Roof of a robot's vacuum duct and floor of two gear cases, alike under a half turn about the fan. Datum: fan axis, glass z = 0; mm.

- Base: seat z 20; screws from below at (±34.5, ±28), ±(107, -14), ±(94, 54), (0, ±45); 3 mm pegs at ±(43, -27).
- Duct in the base: 40 wide, its round ends centred on (±75, 0); the foam gasket on its wall is pressed from 1.5 to 1 under the plate. Base floor: z 15.5, with 39 mm holes at (±75, 0).
- Bearings 21 x 5 at (±75, 0), z 15.5 to 20.5; the wheel's hub below needs an 18.6 hole.
- Gears on those axes: 51.2 across, from z 22.5. Idler pins: 4 mm, at ±(96.57, 21.57), lower ends z 18; worm wheels on them, 38 across.
- Motors: axes y ±42.94, z 34; cans 27.7 x 38, front faces x ±75; cooling air passes them. Worm bearings 7 x 3 start at x ±106.5.
- Gear lids join at z 34.
- Fan housing: z 31, radius 40.5, screws (±15.5, ±42.5). Impeller inlet: radius 14.3.
- Vacuum hose, 2.5 bore, at (44, -18.5).
- Pad torque 2.4 N m; vacuum 5.6 kPa; damp.
- 100,000 a year.

The lower seats of both gear trains should come from one tool, so both lower gear cases belong to this piece. It is moulded in ABS on a 2 mm plate.

The cases end at z 34, the motor's axis. The seats for motor pilot and worm bearing are then half-rounds that draw straight up, and each lid supplies the other half. Case walls taper with their draft, from 2.0 mm at the plate to 1.6 mm at the lid's joint.

Each large bearing sits in a boss that reaches down to z 13.5, with a ledge under its outer ring. Eight crush ribs grip it and flatten by 0.1 mm, which forgives moulding tolerance. The idler pin's blind seat is 0.7 mm deeper than the pin needs, so a long pin can't hold the lid open.

The motors lie in open cradles over 17 mm wide openings, through which air passes the cans. The fan's wall rises from the same plate, with a step for the housing. A small nipple takes the hose. One hole and one slot receive the pegs.

The model, in CadQuery:

```python
"""Deck cover. Closes the air duct; the lower halves of both gear cases and the fan's wall stand on it."""

import math
import cadquery as cq

DRAFT, FINE_DRAFT = 1.0, 0.6
WALL = 2.0
PILOT_D = 2.3
BOSS_D = 6.0
CRUSH_RIBS, CRUSH = 8, 0.1  # ribs that grip a bearing in its moulded seat, and how far it flattens them
PAD_X = 75
HUB_ROOM_D = 18.6
BASE_Z = 13.5
FLOOR_Z = 15.5
DECK_Z = 20
DECK_BOSS_Z = 29
DECK_SCREWS = [(s * x, s * y) for s in (1, -1) for x, y in ((34.5, 28), (34.5, -28), (107, -14), (94, 54), (0, 45))]
PEG_D, PEG_PLAY, PEG_CRUSH, DECK_PEGS = 3, 0.25, 0.03, [(43, -27), (-43, 27)]
WORM_MODULE = 0.8
STARTS = 2
WORM_PITCH_D = 6.4
WHEEL_TEETH = 44
MODULE = 1
PINION_TEETH = 11
GEAR_TEETH = 50
HELIX = math.degrees(math.asin(STARTS * WORM_MODULE / WORM_PITCH_D))
WHEEL_PITCH_R = WORM_MODULE * WHEEL_TEETH / 2 / math.cos(math.radians(HELIX))
SPUR_CENTRES, IDLER_ANGLE = MODULE * (PINION_TEETH + GEAR_TEETH) / 2, 45
PAD_AT, IDLER_AT = (PAD_X, 0), (PAD_X + SPUR_CENTRES * math.cos(math.radians(IDLER_ANGLE)), SPUR_CENTRES * math.sin(math.radians(IDLER_ANGLE)))
WORM_Y, WORM_Z = IDLER_AT[1] + WHEEL_PITCH_R + WORM_PITCH_D / 2, 34  # the case is split at the worm's axis
MOTOR_D = 27.7
MOTOR_L = 38
MOTOR_X = 75
MOTOR_PILOT_D = 10
MOTOR_PILOT_L = 2.5
WORM_X = 79
WORM_L = 32.2
WORM_BEARING = (3, 4.3, 7, 3)
MAIN_BEARING = (12, 14.9, 21, 5)
WORM_BEARING_X, CHEEK_T, CHEEK_BORE = 106.5, 1.3, 5.6
PINION_Z = (22.4, 35)
IDLER_PIN_D = 4
IDLER_PIN_Z = 18
PIN_BOSS_D = 7.6
PIN_FLOOR_Z = IDLER_PIN_Z - 0.7  # the pin is pressed home in the lid; its seat in the deck cover has room for the longest
GEAR_ROOM_R = 26.3
IDLER_ROOM_R = 19.6
TUNNEL_R = 4.5
CASE_WALL = 1.8
HOOD_X, CRADLES_X, MOTOR_VENT = 49, (52, 70.5), (10.5, 17)  # the can lies open between its cradles, in the exhaust's way out
LID_SCREWS, DOWELS, DOWEL_TOP = [(52, 24), (52, -24), (98, -24), (120.5, 11), (82, 54.5)], [(44.5, 9), (118.5, 33.5)], 41
NIPPLE_AT = (44, -18.5)
NIPPLE_TOP = 27
FAN_R = 40.5
FAN_JOINT_Z = 31
INLET_R = 13
FAN_SCREWS = [(sx * 15.5, sy * 42.5) for sx in (1, -1) for sy in (1, -1)]


def oblong(length, width, r=0):
    sketch = cq.Sketch().rect(length, width)
    return sketch.vertices().fillet(r) if r else sketch


def turned(*points):
    """A solid of revolution round the Z axis, from the corners (r, z) of half its section."""
    return cq.Workplane("XZ").polyline(points).close().revolve(360, (0, 0, 0), (0, 1, 0))


def placed(body, places):
    """A copy of the body at each place."""
    return cq.Workplane().pushPoints(places).eachpoint(lambda loc: body.val().moved(loc), True)


def both_ends(*places):
    """The places at one end, and the same at the other."""
    return [(s * x, s * y) for s in (1, -1) for x, y in places]


def half_turn(body):
    return body.rotate((0, 0, 0), (0, 0, 1), 180)


def lean(height, draft=DRAFT):
    """What a wall of that height gains by its draft."""
    return abs(height) * math.tan(math.radians(draft))


def post(places, d, root, tip):
    """At each place, a drafted boss or core pin that is d across at its tip."""
    return placed(turned((0, root), (d / 2 + lean(tip - root), root), (d / 2, tip), (0, tip)), places)


def pin(places, d, z0, z1):
    """At each place, a straight pin or hole."""
    return cq.Workplane(origin=(0, 0, z0)).pushPoints(places).circle(d / 2).extrude(z1 - z0)


def pilot(places, mouth, floor, d=PILOT_D):
    """At each place, the cored hole of a thread-forming screw, d across at its mouth."""
    return placed(turned((0, mouth), (d / 2, mouth), (d / 2 - lean(floor - mouth, FINE_DRAFT), floor), (0, floor)), places)


def block(length, width, root, tip, at=(0, 0), angle=0, r=0):
    """A drafted rib, pad or pocket that measures length x width at its tip."""
    grow = lean(tip - root) * 0.7
    foot = oblong(length + 2 * grow, width + 2 * grow, r and r + grow)
    top = oblong(length, width, r).moved(cq.Location((0, 0, tip - root)))
    body = cq.Workplane().placeSketch(foot, top).loft(ruled=True)
    return body.rotate((0, 0, 0), (0, 0, 1), angle).translate((at[0], at[1], root))


def heading(a, b):
    return math.degrees(math.atan2(b[1] - a[1], b[0] - a[0]))


def middle(a, b):
    return (a[0] + b[0]) / 2, (a[1] + b[1]) / 2


def rib(a, b, thick, root, tip):
    return block(math.dist(a, b), thick, root, tip, middle(a, b), heading(a, b))


def peg(root, seat, tip):
    """A locating peg on a foot that ends at the seat. Four crush ribs centre it in the other piece's wall, and above that it tapers."""
    r, foot, rib_r = (PEG_D - PEG_PLAY) / 2, PEG_D / 2 + 0.3, 0.6
    ridge = turned((0, seat), (rib_r, seat), (rib_r, seat + WALL), (rib_r / 3, seat + WALL + 1.5), (0, seat + WALL + 1.5)).val()
    ridges = cq.Workplane().polarArray(PEG_D / 2 + PEG_CRUSH - rib_r, 0, 360, 4).eachpoint(lambda loc: ridge.moved(loc), True)
    body = turned((0, root), (foot + lean(seat - root), root), (foot, seat), (r, seat), (r, seat + WALL), (r - 0.5, tip), (0, tip))
    return body.union(ridges)


def peg_holes(first, second, z):
    """A round hole for the first peg, and for the second a slot that points at it."""
    slot = cq.Workplane(origin=(*second, z)).slot2D(0.6 + PEG_D, PEG_D, heading(first, second)).extrude(WALL)
    return pin([first], PEG_D, z, z + WALL).union(slot)


def bearing_seat(d, floor, mouth):
    """The room of a bearing: a drafted bore with a lead-in, and crush ribs that stand into it."""
    way, r, rib_r = math.copysign(1, mouth - floor), d / 2 + 0.05, 0.6
    ridge = turned((0, floor), (rib_r, floor), (rib_r, mouth - 1.4 * way), (rib_r - 0.25, mouth - 0.6 * way), (0, mouth - 0.6 * way)).val()
    ridges = cq.Workplane().polarArray(d / 2 - CRUSH + rib_r, 180 / CRUSH_RIBS, 360, CRUSH_RIBS).eachpoint(lambda loc: ridge.moved(loc), True)
    room = turned((0, floor), (r, floor), (r + lean(mouth - floor, FINE_DRAFT), mouth - 0.5 * way), (r + 0.4, mouth), (0, mouth))
    return room.cut(ridges)


def along_worm(d, x0, x1):
    """A cylinder on the axis of motor and worm."""
    return cq.Workplane("YZ", origin=(x0, WORM_Y, WORM_Z)).circle(d / 2).extrude(x1 - x0)


def gear_room(grow, root, tip):
    """The room of output gear, worm wheel and worm, drafted from root to tip; grown, it is the outside of their case."""
    x0, x1, y0, y1 = MOTOR_X + WALL - grow, WORM_BEARING_X - CHEEK_T + grow, IDLER_AT[1], WORM_Y + TUNNEL_R + grow
    return (
        post([PAD_AT], 2 * (GEAR_ROOM_R + grow), root, tip)
        .union(post([IDLER_AT], 2 * (IDLER_ROOM_R + grow), root, tip))
        .union(block(x1 - x0, y1 - y0, root, tip, ((x0 + x1) / 2, (y0 + y1) / 2), r=0.5 + grow))
    )


def toward_case(place):
    """The point inside the gear case that a boss beside it is tied to."""
    return min((PAD_AT, IDLER_AT, (WORM_X + 3, WORM_Y)), key=lambda point: math.dist(point, place))


def pin_seat(d, floor, mouth):
    """The blind hole of an idler pin, with its lead-in."""
    way = math.copysign(0.4, mouth - floor)
    return turned((0, floor), (d / 2, floor), (d / 2, mouth - way), (d / 2 + 0.3, mouth), (0, mouth))


NOSE_X, NOSE_W, NOSE_L, NOSE_R = WORM_X + WORM_L + 0.5 + CASE_WALL, WORM_BEARING[2] + 2 * CASE_WALL, 14, 4.5  # the case's end, round the worm's bearing
NOSE_POCKET_AT, NOSE_POCKET_Z = (NOSE_X - 4.5, WORM_Y), WORM_Z - NOSE_W / 2
MOTOR_BED_Y = WORM_Y + MOTOR_D / 2 + CASE_WALL + 0.7


def deck_end():
    """The plate of one end; the other's is the same, turned."""
    end = cq.Workplane(origin=(PAD_X / 2, 0, DECK_Z)).slot2D(PAD_X + 2 * (GEAR_ROOM_R + 3), 2 * (GEAR_ROOM_R + 3)).extrude(WALL)
    for at, r in ((IDLER_AT, IDLER_ROOM_R + 3), ((0, 0), FAN_R + 1.5)):
        end = end.union(pin([at], 2 * r, DECK_Z, DECK_Z + WALL))
    for length, width, r, at in (
        (50, 36, 3, (HOOD_X + 24, MOTOR_BED_Y - 18)),
        (NOSE_L + 6, NOSE_W + 4, NOSE_R + 1, (NOSE_X - NOSE_L / 2 - 2, WORM_Y)),
        (2 * DECK_PEGS[0][0] + 8, 2 * DECK_SCREWS[0][1] + BOSS_D + 1, 3.5, (0, 0)),
        (40, 98, 4, (0, 0)),
    ):
        end = end.union(cq.Workplane(origin=(*at, DECK_Z)).rect(length, width).extrude(WALL).edges("|Z").fillet(r))
    for place in [*LID_SCREWS, *DOWELS, DECK_SCREWS[2]]:
        target = toward_case(place)
        ear = cq.Workplane(origin=(*middle(place, target), DECK_Z)).slot2D(math.dist(place, target) + BOSS_D + 1, BOSS_D + 1, heading(place, target))
        end = end.union(ear.extrude(WALL))
    return end


plate, fan_bore, pin_foot = DECK_Z + WALL, FAN_R - 2.3, PIN_FLOOR_Z - 1.4

case = gear_room(CASE_WALL, plate, WORM_Z)
case = case.union(block(NOSE_L, NOSE_W, plate, WORM_Z, (NOSE_X - NOSE_L / 2, WORM_Y), r=NOSE_R))
case = case.union(rib((MOTOR_X + 1, WORM_Y), (MOTOR_X + 1, WORM_Y + MOTOR_D / 2 + CASE_WALL), 1.6, plate, WORM_Z))
for place in LID_SCREWS + DOWELS:
    case = case.union(rib(place, toward_case(place), 1.4, plate, WORM_Z))
case = case.union(post(LID_SCREWS, BOSS_D - 0.2, plate, WORM_Z))
dowel = peg(plate, WORM_Z, DOWEL_TOP).rotate((0, 0, 0), (0, 0, 1), heading(*DOWELS))
case = case.union(placed(dowel, DOWELS))
case = case.cut(gear_room(0, WORM_Z, plate))
# half of each seat lies in the deck cover and half in the lid: the motor's pilot, and the worm's bearing with a cheek at each side
case = (
    case.cut(along_worm(MOTOR_PILOT_D, MOTOR_X - 0.5, MOTOR_X + MOTOR_PILOT_L + 0.3))
    .cut(along_worm(WORM_BEARING[2], WORM_BEARING_X - 0.05, WORM_BEARING_X + WORM_BEARING[3] + 0.05))
    .cut(along_worm(CHEEK_BORE, WORM_BEARING_X - 3, NOSE_X - CASE_WALL))
)

cradles = cq.Workplane()
for x, start in zip(CRADLES_X, (LID_SCREWS[0][1], GEAR_ROOM_R + 1)):
    cradles = cradles.union(rib((x, start), (x, WORM_Y + MOTOR_D / 2 + CASE_WALL), 1.6, DECK_Z, WORM_Z))
    cradles = cradles.union(block(1.9, MOTOR_VENT[1] + 6, DECK_Z, WORM_Z - MOTOR_D / 2 - CASE_WALL, (x, WORM_Y)))
cradles = cradles.cut(along_worm(MOTOR_D, HOOD_X, MOTOR_X))

end = deck_end()
vents = cq.Workplane(origin=(0, 0, DECK_Z)).pushPoints(both_ends((MOTOR_X - MOTOR_L / 2, WORM_Y))).rect(MOTOR_L, MOTOR_VENT[1]).extrude(WALL)
part = end.union(half_turn(end)).cut(vents).cut(pin([(0, 0)], 2 * (INLET_R + 1.8), DECK_Z, plate))

# wall of the fan, with its bosses and those of the base's screws
for places, top, thick in ((FAN_SCREWS, FAN_JOINT_Z, 1.4), (DECK_SCREWS, DECK_BOSS_Z, 2.2)):
    part = part.union(post(places, BOSS_D - 0.2, plate, top))
    for x, y in (place for place in places if math.hypot(*place) < FAN_R + BOSS_D):
        part = part.union(rib((x, y), (0.88 * x, 0.88 * y), thick, plate, top))
part = part.union(turned((fan_bore, plate), (FAN_R + 0.15, plate), (FAN_R, FAN_JOINT_Z), (fan_bore + 1.2, FAN_JOINT_Z), (fan_bore + 1.2, FAN_JOINT_Z - 1.4), (fan_bore + 0.15, FAN_JOINT_Z - 1.4)))
part = part.cut(pilot(FAN_SCREWS, FAN_JOINT_Z, DECK_Z)).cut(pilot(DECK_SCREWS, DECK_Z, DECK_BOSS_Z))

# gear cases, with the seats of the main bearings and of the idler pins
for body in (case, cradles):
    part = part.union(body).union(half_turn(body))
part = part.cut(pilot(both_ends(*LID_SCREWS), WORM_Z, plate - 0.4))
pads, idlers = both_ends(PAD_AT), both_ends(IDLER_AT)
part = (
    part.union(post(pads, MAIN_BEARING[2] + 3.8, DECK_Z, BASE_Z))
    .cut(placed(bearing_seat(MAIN_BEARING[2], FLOOR_Z, plate), pads))
    .cut(pin(pads, HUB_ROOM_D, BASE_Z, FLOOR_Z))
    .union(post(idlers, PIN_BOSS_D, DECK_Z, pin_foot))
    .union(post(idlers, PIN_BOSS_D, plate, PINION_Z[0]))
    .cut(placed(pin_seat(IDLER_PIN_D + 0.04, PIN_FLOOR_Z, PINION_Z[0]), idlers))
)
for at in both_ends(NOSE_POCKET_AT):
    part = part.cut(block(4.2, NOSE_W - 4.2, DECK_Z, NOSE_POCKET_Z, at, r=1.5))
part = part.cut(peg_holes(*DECK_PEGS, DECK_Z))
part = part.union(post([NIPPLE_AT], 3, plate, NIPPLE_TOP)).cut(pin([NIPPLE_AT], 1.2, DECK_Z, NIPPLE_TOP))

result = part
```
